Design the fixed tube that a drilling unit is clamped by and in which its quill slides. The datum is the front face of the aluminium body.

- Behind it: the body's 80 mm bore, 70 mm deep, with four M8 dog-point screws 19 mm in and a grease nipple 30 mm in. You cannot be clocked to them. A stop ring, 59/70 mm, strikes your end 69 mm in with 8 kN.
- Ahead: the customer's 90 H7 clamp needs 175 mm of bare length. A collar, M80 × 1.5, seats 194 mm ahead and holds a wiper just before your front end at 212 mm.
- Quill: 59.982 to 59.990 mm, stroke 100 mm plus 6 mm at each end. Peak thrust is 7 kN, side load 2 kN near each end.
- The tool end, 403 mm ahead, may swing 0.1 mm from play.

Coolant and chips reach the front. 300 a year.

The swing limit shapes the bore. With a bore of 60 to 60.008 mm the play is at most 0.026 mm. Guiding lands at both ends, about 280 mm over their outer edges, let the tool end swing 0.06 mm; a 60 mm front land alone would give 0.19 mm.

Between the lands the bore opens to 61 mm and holds grease. A groove 0.4 mm deep leads it along the front land to the wiper.

The tube is C45, turned, ground outside and honed in line, then chromed against wear and coolant. It is ground to 89.96 mm, and 0.02 mm of chrome a side brings it to 90 h7. The spigot is 80.1 mm, to be shrunk into the body. That closes the rear land a little, so it is honed back to size afterwards.

Ring grooves meet the dog points and the nipple at any angle. The deeper one, 3.5 mm, still leaves 6 mm of wall.

CAD program (CadQuery, mm):

```python
"""Barrel. Its z runs to the rear from its own front end, 212 mm ahead of the body's front face.

The _X stations run to the rear from the collar's front face, 14 mm further ahead; the body's face is at BODY_X.
"""

import cadquery as cq

RELIEF, RELIEF_DEPTH = 3, 1.1  # thread run-outs
LEAD_IN, THREAD_LEAD = 0.5, 1
SHRINK = 0.1
QUILL_D = 60
COLLAR_L = 32
COLLAR_THREAD = 80
BARREL_X = 14
BARREL_D, BARREL_CHROME = 90, 0.02  # clamping face, h7 with its chrome
BARREL_GROUND_D = BARREL_D - 2 * BARREL_CHROME
SPIGOT_D, SPIGOT_L = 80, 69
CHAMBER_X, CHAMBER_END_X, CHAMBER_D, CHAMBER_RAMP = 74, 267, 61, 2
OIL_GROOVE_W, OIL_GROOVE_DEPTH = 4, 0.4  # along the front land, to the wiper
GREASE_X = 256
GREASE_HOLE = 4
GREASE_RING_DEPTH = 1.5
LOCK_X = 245
DOG_GROOVE_W = 6
DOG_IN = 3.5
BODY_X = 226


def stepped(*steps, start=0):
    """A round shape about z; each step is (diameter, z where it ends)."""
    points, z = [(0, start)], start
    for d, end in steps:
        points += [(d / 2, z), (d / 2, end)]
        z = end
    return cq.Workplane("XZ").polyline(points + [(0, z)]).close().revolve(360, (0, 0, 0), (0, 1, 0))


def rims(part, *circles):
    """The round edges with these (diameter, z)."""
    return part.edges("%CIRCLE").filter(
        lambda e: any(abs(2 * e.radius() - d) < 1e-3 and abs(e.Center().z - z) < 1e-3 for d, z in circles))


bare, shoulder = COLLAR_L - BARREL_X, BODY_X - BARREL_X
length, spigot = shoulder + SPIGOT_L, SPIGOT_D + SHRINK
front_land, rear_land = CHAMBER_X - BARREL_X, CHAMBER_END_X - BARREL_X

barrel = stepped((COLLAR_THREAD, bare - RELIEF), (COLLAR_THREAD - 2 * RELIEF_DEPTH, bare), (BARREL_GROUND_D, shoulder),
                 (spigot, length))

# front land, grease chamber, rear land
bore = (
    cq.Workplane("XZ")
    .polyline([(0, 0), (QUILL_D / 2, 0), (QUILL_D / 2, front_land), (CHAMBER_D / 2, front_land + CHAMBER_RAMP),
               (CHAMBER_D / 2, rear_land - CHAMBER_RAMP), (QUILL_D / 2, rear_land), (QUILL_D / 2, length), (0, length)])
    .close()
    .revolve(360, (0, 0, 0), (0, 1, 0))
)
barrel = barrel.cut(bore)

# ring grooves for the lock screws' dogs and for the grease: they need no clocking to the body
for x, width, depth in ((LOCK_X, DOG_GROOVE_W, DOG_IN), (GREASE_X, GREASE_HOLE, GREASE_RING_DEPTH)):
    ring = (
        cq.Workplane("XZ")
        .moveTo(spigot / 2, x - BARREL_X)
        .rect(2 * depth, width)
        .revolve(360, (0, 0, 0), (0, 1, 0))
    )
    barrel = barrel.cut(ring)

barrel = rims(barrel, (COLLAR_THREAD, 0), (spigot, length), (QUILL_D, 0), (QUILL_D, length)).chamfer(THREAD_LEAD)
barrel = rims(barrel, (BARREL_GROUND_D, bare)).chamfer(LEAD_IN)

grease_hole = cq.Workplane("YZ").moveTo(0, GREASE_X - BARREL_X).circle(GREASE_HOLE / 2).extrude(spigot / 2)
oil_groove = cq.Workplane("XY").box(QUILL_D / 2 + OIL_GROOVE_DEPTH, OIL_GROOVE_W, front_land + CHAMBER_RAMP,
                                    centered=(False, True, False))

result = barrel.cut(grease_hole).cut(oil_groove)
```
